Belly of a small quadcopter: it carries motors, boards and heat sink. Origin midway between the rotors, x forward, z up from the ground; mm.

- Four motors at (±48, ±61.5), seated at z = 8, each on three M2 screws on a 12 circle. Propellers sweep above z = 24.
- Upper body lands at z = 25, 42 wide, x -74 to 85.5. Eight 1.6 screws from below at (±34, ±17.5) and (±66, ±17.5).
- Heat sink plate on the inside floor, x -39 to 40.5, y ±12.6; fins down to z = 0.2. Two 1.6 screws from below at (2, ±13.6).
- A tether's fitting hangs under the belly on four 1.6 screws at (-25, ±11.9) and (29, ±11.9), which pass through the floor into the heat sink.
- Main board on the heat sink's posts, underside at z = 7.6, x ±51.5, y ±14, but out to y = 19.4 at the port; propped under its plugs at (46, ±10.5).
- Motor board, 60 x 38.8, at z = 19, screws at (±27, ±16.9). Three 20 AWG leads come from each motor.
- Camera needs the nose open ahead of x = 54, 29 wide.
- Charging port in the left flank: 28.4 wide, z 6.9 to 13.6. Its cover hangs by a strap in the slot above, at x = 0, z = 16.
- In the floor, a 7 x 14 pane for the range sensor at x = -45 and a 3 mm status light at x = 44. Two 6 mm fisheye cameras look out through the tail's slope at (-65, ±7); their bracket lies at z = 4.6 on screws at (-55, ±10.5).
- Loads: 3.1 N thrust per motor, 100 N on one in a crash, 60 N down on the heat sink.
- 300,000 a year, outdoors, 0 to 40 °C.

The crash load on a 40 mm overhang decides the material: 30 % glass-filled nylon, injection moulded with the arms in one piece.

Each motor seat stands on two splayed beams. The strut is 8 mm wide and grows from about 5 mm deep at the seat to 11 mm at the flank, following the bending moment. A 4.8 mm channel along its top takes the three leads and leaves a 1.3 mm floor. A 2.8 mm brace stops twist. Both are filleted into the hull and backed by ribs or screw columns inside. I estimate 90 MPa at 100 N, to be drop-tested.

The hull's floor is 1 mm. The heat sink rests on a lap round its window, so the 60 N presses it down on the floor. Body screws sit in deep wells under a 1.2 mm seat, which keeps them short. Slots in the flanks let rotor air in. Low tongues on the rim locate the upper body.

The model, in CadQuery:

```python
"""Lower frame."""

import math
import cadquery as cq

WALL = 1.0
DRAFT = 0.6
PLAY = 0.1
CORNER_R = 0.6
XY, SIDE = cq.Plane.named("XY"), cq.Plane.named("XZ")
BOTH = (1, -1)
ROTOR_X, ROTOR_Y = 48, 61.5
CORNERS = [(1, 1), (1, -1), (-1, -1), (-1, 1)]
HALF_W, TAIL_X, NOSE_X, EDGE_R, TAIL_R = 21, -74, 90, 4.5, 3
BELLY_Z = 2
STRUT_Z = 12
RIM_Z = 25
FLOOR_Z = BELLY_Z + WALL
TUB_HULL = [(BELLY_Z, -58, 62, 16.5), (STRUT_Z, -74.15, 78, 21.18), (RIM_Z, TAIL_X, 85.5, 21.05)]  # the tail's slope
TUB_ROOM = [(FLOOR_Z, -57.7, 61.7, 16.3), (12.6, -73, 77, 19.95), (RIM_Z + 1, -73.15, 84.9, 20.08)]
BILGE = [(0, 0), (0.04, 0.3), (0.13, 0.58), (0.27, 0.8), (0.44, 0.91), (0.62, 0.955), (0.81, 0.98), (1, 1)]  # share of the height, of the width
BAY_X = 54
BAY_HALF = 14.5
BAY_R = 3
TONGUE, TONGUE_H = 0.4, 0.8
RIM_TONGUES = [(-61, -39), (39, 61)]
PILOT_D = 1.25
CLEAR_D = 1.9
BOSS_D = 3.8
WELL_D = 3.6
WELL_FLOOR = 1.2
LUG_Y = 17.5
LONG_X = 34
SHORT_X = 66
LONG_SCREWS = [(x * LONG_X, y * LUG_Y) for x, y in CORNERS]
SHORT_SCREWS = [(x * SHORT_X, y * LUG_Y) for x, y in CORNERS]
STRUT_ANGLE, STRUT_W, STRUT_FOOT, BRACE_ANGLE, BRACE_W = 32, 8, 6.7, -22, 2.8  # the brace ends on a screw column, the strut between a frame rib and another column
STRUT_ROOT_Z, BRACE_ROOT_Z, BRACE_FOOT, ARM_FILLET, CHANNEL_W, FRAME_RIB_X = 18, 17.5, 8.4, 4, 4.8, (17.2, 19)
BOX_CORE, BOX_CORE_AT, BOX_CORE_Z = (2.2, 3), (30, 17.8), 5  # between the two columns behind each strut
SEAT_D, SEAT_FOOT, MOTOR_Z, SEAT_GRIP = 20, 5, 8, 1.3
M2_CLEAR, M2_HEAD = 2.2, 4.4  # for ISO 7045 M2
MOTOR_PCD = 12
LOBE_ANGLE = 60
MAIN_Z = 7.6
MAIN_HALF_W = 14
PORT_HALF = 14.2
PORT_EDGE = 19.4
ESC_Z = 19
ESC_SCREWS = [(x * 27, y * 16.9) for x, y in CORNERS]
SINK_X = (-39, 40.5)
SINK_HALF = 12.6
SINK_LAP = 3
SINK_SCREWS = [(2, y * 13.6) for y in BOTH]
FITTING_SCREWS = [(x, y * 11.9) for x in (-25, 29) for y in BOTH]
RANGE_X, RANGE_WINDOW, STATUS_X = -45, (7, 14), 44
FEET = [(x, y * 10.5) for x in (-55, 46) for y in BOTH]
PORT_Z = (6.9, 13.6)  # takes a USB-C plug's 12.35 x 6.5 grip beside a microSD card
PORT_TAIL_Z = 16
VENT_Z = {-1: 15, 1: 19}  # lower edge on the right and, above the port, on the left
FISHEYE_X = -65
FISHEYE_Y = 7
FISHEYE_D = 6
BRACKET_Z = 4.6
MOTOR_PADS, MOTOR_PAD_PITCH = (20.7, 17.3), 2.7


def oblong(long, wide, r=0, r1=None):
    """A centred rectangle with corners r at its low x end and r1 at the other."""
    outline = cq.Sketch().rect(long, wide)
    if r:
        outline = outline.vertices("<X").fillet(r).reset().vertices(">X").fillet(r1 or r).reset()
    return outline


def pad(x0, x1, y0, y1, z0, z1, r=0, draft=DRAFT, plane=XY):
    """A block or pocket that has its sizes at z0 and narrows toward z1."""
    (x0, x1), (y0, y1) = sorted((x0, x1)), sorted((y0, y1))
    if draft < 0:
        e = abs(z1 - z0) * math.tan(math.radians(-draft))
        return pad(x0 - e, x1 + e, y0 - e, y1 + e, z1, z0, r and r + e, -draft, plane)
    middle = plane.toWorldCoords(((x0 + x1) / 2, (y0 + y1) / 2, z0))
    way = plane.zDir * math.copysign(1, z1 - z0)
    return (
        cq.Workplane(cq.Plane(middle, plane.xDir, way))
        .placeSketch(oblong(x1 - x0, y1 - y0, r))
        .extrude(abs(z1 - z0), taper=draft)
    )


def boss(places, d, z0, z1, draft=DRAFT, plane=XY):
    """Round bosses, d across at z0, that narrow toward z1."""
    high = abs(z1 - z0)
    start, way = cq.Vector(0, 0, z0), cq.Vector(0, 0, math.copysign(1, z1 - z0))
    if draft:
        standing = cq.Solid.makeCone(d / 2, d / 2 - high * math.tan(math.radians(draft)), high, start, way)
    else:
        standing = cq.Solid.makeCylinder(d / 2, high, start, way)
    return cq.Workplane(plane).pushPoints(places).eachpoint(lambda loc: standing.moved(loc), True)


def bore(places, d, z0, z1, draft=0, plane=XY):
    """Holes, d across at z0, that widen toward z1."""
    return boss(places, d, z0, z1, -draft, plane)


def lugs(places, d, z0, z1):
    """Bosses that run into the nearer flank, d across at their free end z0."""
    blocks = cq.Workplane()
    for x, y in places:
        blocks.add(pad(x - d / 2, x + d / 2, y - math.copysign(d / 2, y), math.copysign(HALF_W + d, y), z0, z1, d / 2 - 0.1, -DRAFT))
    return blocks


def creases(shape):
    """The edges at which two faces meet at an angle."""
    found = []
    for edge in shape.Edges():
        middle = edge.positionAt(0.5)
        normals = [face.normalAt(middle) for face in edge.ancestors(shape, "Face").Faces()]
        if normals[0].getAngle(normals[-1]) > math.radians(15):
            found.append(edge)
    return found


def reaching(edges, z0, z1):
    """The edges that have an end between two heights."""
    return [edge for edge in edges if any(z0 - 0.01 < end.Z < z1 + 0.01 for end in edge.Vertices())]


def hull(rows, wall=0, ruled=True):
    """The fuselage through rows (z, tail, nose, half width)."""
    wires = []
    for z, x0, x1, half in rows:
        outline = oblong(x1 - x0, 2 * half, TAIL_R - wall, EDGE_R - wall)
        wires += [face.outerWire() for face in outline.moved(cq.Location(((x0 + x1) / 2, 0, z)))]
    return cq.Workplane(obj=cq.Solid.makeLoft(wires, ruled))


def strut_plane(corner, angle=STRUT_ANGLE):
    """On a rotor's axis, with x along a strut toward the fuselage."""
    sx, sy = corner
    a = math.radians(angle)
    return cq.Plane((sx * ROTOR_X, sy * ROTOR_Y, 0), (-sx * math.sin(a), -sy * math.cos(a), 0), (0, 0, 1))


def strut_length(y, angle=STRUT_ANGLE):
    return (ROTOR_Y - y) / math.cos(math.radians(angle))


MOTOR_HOLES = [
    (MOTOR_PCD / 2 * math.cos(math.radians(a)), MOTOR_PCD / 2 * math.sin(math.radians(a)))
    for a in (LOBE_ANGLE + 120 * k for k in range(3))
]


def tub(share=0):
    """The belly: its skin at share 0, its room at 1."""
    floor, chine, rim = [tuple(a + share * (b - a) for a, b in zip(skin, room)) for skin, room in zip(TUB_HULL, TUB_ROOM)]
    bilge = [tuple(a + part * (b - a) for a, b, part in zip(floor, chine, (up, up, up, out))) for up, out in BILGE]
    return hull(bilge, share * WALL, ruled=False).union(hull([chine, rim], share * WALL))


def wire_channel(corner):
    """Along a strut, as far as the flank, which stays whole behind it."""
    half = CHANNEL_W / 2
    return (
        pad(SEAT_D / 2 - 3, strut_length(17.5), -half, half, MOTOR_Z, RIM_Z + 2, 0, -DRAFT, strut_plane(corner))
        .cut(pad(TAIL_X, NOSE_X, -HALF_W - 0.9, HALF_W + 0.9, 0, RIM_Z + 3))
        .edges("not >Z")
        .fillet(CORNER_R)
    )


def motor_arm(angle, wide, foot, root_z):
    """A front left beam that deepens from the motor's seat to the flank, as its bending moment grows, and is filleted into both."""
    waist, flank, seat = STRUT_Z - 0.1, HALF_W - 0.5, ROTOR_Y - SEAT_D / 2
    long = strut_length(flank - 3, angle)
    plan = (
        cq.Sketch()
        .push([strut_plane(CORNERS[0], angle).location * cq.Location((long / 2, 0, 0))])
        .rect(long, wide)
        .push([(NOSE_X / 2, flank - 3)])
        .rect(NOSE_X, 6)
        .push([(ROTOR_X, ROTOR_Y)])
        .circle(SEAT_D / 2 - 0.4)
        .reset()
        .clean()
        .vertices(cq.selectors.BoxSelector((1, flank - 0.1, -1), (NOSE_X - 1, ROTOR_Y - 1, 1)))
        .fillet(ARM_FILLET)
        .reset()
    )
    back = (
        cq.Workplane("YZ")
        .polyline([(0, waist - 1), (ROTOR_Y, waist - 1), (ROTOR_Y, waist), (seat, waist), (HALF_W + 0.5, root_z), (flank, root_z + 3), (0, root_z + 3)])
        .close()
        .extrude(NOSE_X)
        .edges(cq.selectors.NearestToPointSelector((NOSE_X / 2, HALF_W + 0.5, root_z)))
        .fillet(3)
    )
    stern = [(-tail - TAIL_R + 1, z) for z, tail, _, _ in TUB_HULL]  # the root ends inside the tail's slope
    outside = (
        cq.Workplane("XZ", origin=(0, flank - 0.35, 0))
        .polyline([(PORT_HALF + 1, BELLY_Z), *stern, (PORT_HALF + 1, RIM_Z)])
        .close()
        .extrude(-ROTOR_Y)
    )
    level = cq.Workplane("XY", origin=(0, 0, waist))
    upper = level.placeSketch(plan).extrude(root_z + 3 - waist, taper=1).intersect(back)
    lower = level.placeSketch(plan).extrude(waist - foot, taper=1.5).mirror("XY", (0, 0, waist))
    return upper.union(lower).intersect(outside)


def motor_seat():
    return boss([(0, 0)], SEAT_D, STRUT_Z, SEAT_FOOT, 2).faces("<Z").edges().fillet(1.2)


def motor_cup():
    return boss([(0, 0)], SEAT_D - 2.4, MOTOR_Z, STRUT_Z, -2).faces("<Z").edges().fillet(CORNER_R)


def box_core():
    long, wide = (v / 2 for v in BOX_CORE)
    return pad(-long, long, -wide, wide, ESC_Z, BOX_CORE_Z, 0.9).faces("<Z").edges().fillet(CORNER_R)


frame = tub()
seat = motor_seat().rotate((0, 0, 0), (0, 0, 1), 180)
for corner in CORNERS:
    frame = frame.union(seat.val().moved(strut_plane(corner).location))
for arm in (motor_arm(STRUT_ANGLE, STRUT_W, STRUT_FOOT, STRUT_ROOT_Z), motor_arm(BRACE_ANGLE, BRACE_W, BRACE_FOOT, BRACE_ROOT_Z)):
    for beam in (arm, arm.mirror("XZ"), arm.mirror("YZ"), arm.rotate((0, 0, 0), (0, 0, 1), 180)):
        frame = frame.union(beam)
frame = frame.union(boss(FEET, 4.4, BELLY_Z + 0.5, 0, 8))

room = (
    tub(1)
    .edges()
    .filter(lambda e: e.BoundingBox().zlen < 0.1 and BELLY_Z < e.Center().z < ESC_Z)
    .fillet(2 * CORNER_R)
    .cut(pad(BAY_X - 1.15, NOSE_X, -BAY_HALF - 1.15, BAY_HALF + 1.15, RIM_Z + 1, 0, BAY_R + 1.15, -DRAFT))
    .cut(lugs(LONG_SCREWS + SHORT_SCREWS, WELL_D + 1.8, RIM_Z + 1, BELLY_Z))
)
for (x, y), (esc_x, esc_y) in zip(CORNERS, ESC_SCREWS):  # behind each strut: a frame rib, and the motor board's column, boxed to the body screw's
    room = room.cut(pad(*(x * v for v in FRAME_RIB_X), y * (MAIN_HALF_W + 0.7), y * (HALF_W + 1), ESC_Z - 1, BELLY_Z, 0.7, -DRAFT))
    room = room.cut(pad(esc_x - x * BOSS_D / 2, x * (LONG_X + 1.5), esc_y - y * BOSS_D / 2, y * (HALF_W + 2), ESC_Z, BELLY_Z, BOSS_D / 2 - 0.1, -DRAFT))
room = room.cut(boss(FEET[:2], BOSS_D, BRACKET_Z, BELLY_Z, -DRAFT))
room = room.cut(boss(FEET[2:], 2.4, MAIN_Z, BELLY_Z, -DRAFT))  # props under the main board's plugs
corners = [
    e
    for e in reaching(creases(room.val()), FLOOR_Z, STRUT_Z + 3)
    if not (e.geomType() == "CIRCLE" and e.IsClosed() and e.Center().z > FLOOR_Z + 0.5)  # boss tops stay sharp
]
room = room.newObject(corners).fillet(CORNER_R)
core = box_core()
for x, y in CORNERS:
    room = room.union(core.translate((x * BOX_CORE_AT[0], y * BOX_CORE_AT[1], 0)))
frame = frame.cut(room)

for s in BOTH:  # the notch that the camera looks through
    frame = frame.cut(pad(BAY_X, NOSE_X + 10, -BAY_HALF, BAY_HALF, STRUT_Z, STRUT_Z + s * 18, BAY_R, -DRAFT))

cup = motor_cup()
for corner in CORNERS:
    plane = strut_plane(corner)
    x, half = corner[0] * MOTOR_PADS[0], 1.5 * MOTOR_PAD_PITCH  # the leads cross the flank level with the motor board
    frame = (
        frame.cut(cup.val().moved(plane.location))
        .cut(bore([(0, 0)], 5, SEAT_FOOT + WALL, MOTOR_Z, 2, plane))
        .cut(bore(MOTOR_HOLES, M2_CLEAR, SEAT_FOOT, MOTOR_Z, 0, plane))
        .cut(bore(MOTOR_HOLES, M2_HEAD, MOTOR_Z - SEAT_GRIP, SEAT_FOOT - 1, 1, plane))
        .cut(wire_channel(corner))
        .cut(pad(x - half, x + half, corner[1] * (HALF_W - 2), corner[1] * (HALF_W + 3), ESC_Z + 0.3, RIM_Z + 1, draft=-1))
    )

long, wide = (v / 2 + PLAY for v in RANGE_WINDOW)
frame = (
    frame.cut(bore(LONG_SCREWS + SHORT_SCREWS, WELL_D, RIM_Z - WELL_FLOOR, 0, DRAFT))
    .cut(bore(LONG_SCREWS + SHORT_SCREWS, CLEAR_D, RIM_Z - 2, RIM_Z))
    .cut(bore(ESC_SCREWS, PILOT_D, ESC_Z - 7, ESC_Z))
    .cut(bore(FEET[:2], PILOT_D, 0.8, BRACKET_Z))
    .cut(bore(SINK_SCREWS + FITTING_SCREWS, CLEAR_D, BELLY_Z, FLOOR_Z))
    .cut(pad(SINK_X[0] + SINK_LAP, SINK_X[1] - SINK_LAP, SINK_LAP - SINK_HALF, SINK_HALF - SINK_LAP, BELLY_Z, FLOOR_Z, 4, 0))
    .cut(pad(RANGE_X - long, RANGE_X + long, -wide, wide, BELLY_Z, FLOOR_Z, 3 + PLAY, 0))
    .cut(bore([(STATUS_X, 0)], 3 + 2 * PLAY, BELLY_Z, FLOOR_Z))
    .cut(bore([(FISHEYE_X + 0.3, s * FISHEYE_Y) for s in BOTH], FISHEYE_D + 0.8, BELLY_Z, STRUT_Z))
    .cut(pad(-PORT_HALF, PORT_HALF, *PORT_Z, -PORT_EDGE, -HALF_W - 3, 1.2, 0, SIDE))
)
for k in range(-2, 3):  # vents that face the rotors
    for s, z in VENT_Z.items():
        sill = PORT_TAIL_Z - 0.8 if (k, s) == (0, 1) else z
        frame = frame.cut(pad(5 * k - 1.2, 5 * k + 1.2, s * (HALF_W + 1), s * (HALF_W - 2), sill, RIM_Z + 1, draft=-1))

# the inner half of both flanks, standing above the seam
inside = HALF_W - WALL + 0.08
for x0, x1 in RIM_TONGUES:
    for s in BOTH:
        frame = frame.union(pad(x0, x1, s * inside, s * (inside + TONGUE), RIM_Z - 0.3, RIM_Z + TONGUE_H, draft=0))

result = frame
```
